This pinion takes the torque of a servo motor, 20 Nm rated and 42 Nm peak at up to 3,200 rpm, to the large gear that turns a robot on its base. All lengths count from the shoulder of the motor shaft: the seat is 28 mm across and 26 mm long, with a key 8 × 7 × 22 mm and an M10 thread in its end; the mating gear has 128 teeth of module 2.5, stands 190 mm off the shaft's axis and lies between 15 and 40 mm; the housing leaves a bore 86 mm across with its floor at 47 mm. It runs in oil, 500 are needed a year, and no pressing force may pass through the motor's bearings.

A 190 mm centre distance with 128 teeth of module 2.5 leaves 24 teeth for the pinion, 65 mm over the tips. The teeth run from 14 to 42 mm, so they overlap the mating gear at both ends.

Since nothing may be pressed on, the 28 mm bore slides over the shaft and its key. The bore is 27 mm long, 1 mm more than the seat. A washer under the M10 screw therefore bears on the pinion and clamps it against the shoulder. A counterbore 36 mm across sinks washer and head, so nothing stands past 42 mm.

The key carries 42 Nm / 14 mm = 3 kN over 3 × 14 mm, about 71 MPa.

The hub is 48 mm across, below the tooth roots, so the hob runs out freely. The keyway's broach runs out into the counterbore. 16MnCr5 is case-hardened for the teeth, and the bore is ground afterwards.

The model, in CadQuery:

```python
"""Turn pinion."""

import math
import cadquery as cq

MODULE = 2.5
TEETH = 24
BACKLASH = 0.1  # what comes off the thickness of this gear's teeth
RADIUS = MODULE * TEETH / 2
TIP = RADIUS + MODULE

PINION_1_KEY = (8, 7, 22)
PINION_1_HUB = (28, 27, 48)
PINION_1_WASHER = (10.5, 35, 5)
PINION_1_TEETH = (14, 42)

edge = 0.5
low, high = PINION_1_TEETH
bore, seat = PINION_1_HUB[0] / 2, PINION_1_HUB[1]
hub = PINION_1_HUB[2] / 2
recess = PINION_1_WASHER[1] / 2 + 0.5

# A turned section, with the outer corners and the bore's mouths chamfered
wheel = (
    cq.Workplane("XZ")
    .polyline([
        (hub - edge, 0), (hub, edge), (hub, low),
        (TIP - edge, low), (TIP, low + edge), (TIP, high - edge), (TIP - edge, high),
        (recess + edge, high), (recess, high - edge), (recess, seat),
        (bore + edge, seat), (bore, seat - edge), (bore, edge), (bore + edge, 0),
    ])
    .close()
    .revolve(360, (0, 0, 0), (0, 1, 0))
)

# The involute gaps; a tooth points along +x
pressure = math.radians(20)
base, root, outer = RADIUS * math.cos(pressure), TIP - 2.25 * MODULE, TIP + 0.1 * MODULE
thickness = MODULE * math.pi / 2 - BACKLASH


def flank(r, side):
    """A point at radius r on one side of the gap that is centred on +x."""
    roll = math.acos(base / max(r, base))
    half_tooth = thickness / (2 * RADIUS) + math.tan(pressure) - pressure - math.tan(roll) + roll
    angle = side * (math.pi / TEETH - half_tooth)
    return r * math.cos(angle), r * math.sin(angle)


start = max(base, root)
radii = [start + (outer - start) * t for t in (0, 0.1, 0.3, 0.6, 1)]
gap = (
    cq.Workplane("XY", origin=(0, 0, low))
    .moveTo(*flank(root, -1))
    .lineTo(*flank(start, -1))
    .spline([flank(r, -1) for r in radii[1:]], includeCurrent=True)
    .threePointArc((outer, 0), flank(outer, 1))
    .spline([flank(r, 1) for r in reversed(radii[:-1])], includeCurrent=True)
    .lineTo(*flank(root, 1))
    .threePointArc((root, 0), flank(root, -1))
    .close()
    .extrude(high - low)
)
for k in range(TEETH):
    wheel = wheel.cut(gap.rotate((0, 0, 0), (0, 0, 1), (k + 0.5) * 360 / TEETH))

# How far from the axis a key lies in its shaft (DIN 6885)
key_floor = bore - 4
keyway_top = key_floor + PINION_1_KEY[1] + 0.3
keyway = cq.Workplane("XY").box(keyway_top, PINION_1_KEY[0], seat, centered=(False, True, False))

result = wheel.cut(keyway)
```
